Rib under the end bay of a rail cart's deck.

- Datum: the back of a cross beam, and the deck's underside. The beam is a 220 x 80 x 10 channel that opens toward the rib, its top flange against the deck.
- The end plate's inner face is 833 mm from the datum.
- Up to seven cables, 7 and 10 mm thick, cross the rib side by side, 160 to 280 from the datum and 70 below the deck. A rubber edge strip takes 4 mm all round their way.
- A cable gland plate lies against the lower edge, 150 below the deck, from 125 to 315.
- Some ribs also carry a control drawer's side plate, lapping the lowest 40 mm from 353 to the end plate.
- At worst a rib takes 34 kN over 300 mm, and up to 28 kN at one end.
- 600 a year, all alike.

The gland plate sets the depth at 150 mm. The rib is laser cut from 20 mm S235 and runs from the channel's web, 10 mm from the datum, to the end plate.

To get there it must pass under the channel's top flange, so out to 80.5 mm from the datum it is cut down by 10.5. That leaves 0.5 mm for fitting. The upper corner at each end is cut off by 20 mm to clear the weld seams.

The cables pass a slot 170 x 50 mm with round ends, centred 220 from the datum and 70 below the deck. With the strip in place 162 x 42 mm stays open. The slot lies near the supported end, where shear matters most: 28 kN on the remaining 100 x 20 mm is 14 MPa of mean shear, and bending of the strips above and below the slot adds to it.

All six ribs get the slot, so there is only one kind to cut and sort.

CAD program (build123d, mm):

```python
"""End rib."""

import math
from build123d import *

RAIL_Z = 20  # the rail heads lie this far above the tips of the wheel flanges
DECK_L = 5200
DECK_H = RAIL_Z + 550
THIN_PLATE, THICK_PLATE = 12, 20
UNDER = DECK_H - THIN_PLATE  # the deck's underside
LIP = 5  # the deck stands out over skirts and end plates
END_OUT = DECK_L / 2 - LIP
END_IN = END_OUT - THIN_PLATE
SNIPE = 20
FIT_UP = 0.5
BAY = 700
STATIONS = [(k - 2.5) * BAY for k in range(6)]
BEAM_W = 80
BEAM_T = 10
RIB_H = 150
CONDUIT_END = STATIONS[-1] + 100
LANE_Y = CONDUIT_END + 120
LANE_Z = UNDER - 70
RIB_WINDOW = (170, 50)
CORNER = (Align.MIN, Align.MIN)


def corners(sketch, *points):
    """The sketch's corners that lie nearest these points."""
    return [min(sketch.vertices(), key=lambda v: math.dist((v.X, v.Y), p)) for p in points]


def rib_outline(length):
    """A rib from a cross beam's back outward, coped round the beam's web and top flange."""
    with BuildSketch() as outline:
        with Locations((BEAM_T, -RIB_H)):
            Rectangle(length - BEAM_T, RIB_H, align=CORNER)
        with Locations((0, -BEAM_T - FIT_UP)):
            Rectangle(BEAM_W + FIT_UP, RIB_H, align=CORNER, mode=Mode.SUBTRACT)
        chamfer(corners(outline, (BEAM_T, -BEAM_T), (length, 0)), SNIPE)
    return outline.sketch


with BuildPart() as rib:
    with BuildSketch():
        add(rib_outline(END_IN - STATIONS[-1]))
        with Locations((LANE_Y - STATIONS[-1], LANE_Z - UNDER)):
            SlotOverall(*RIB_WINDOW, mode=Mode.SUBTRACT)  # the cables pass here
    extrude(amount=THICK_PLATE)

result = rib.part
```
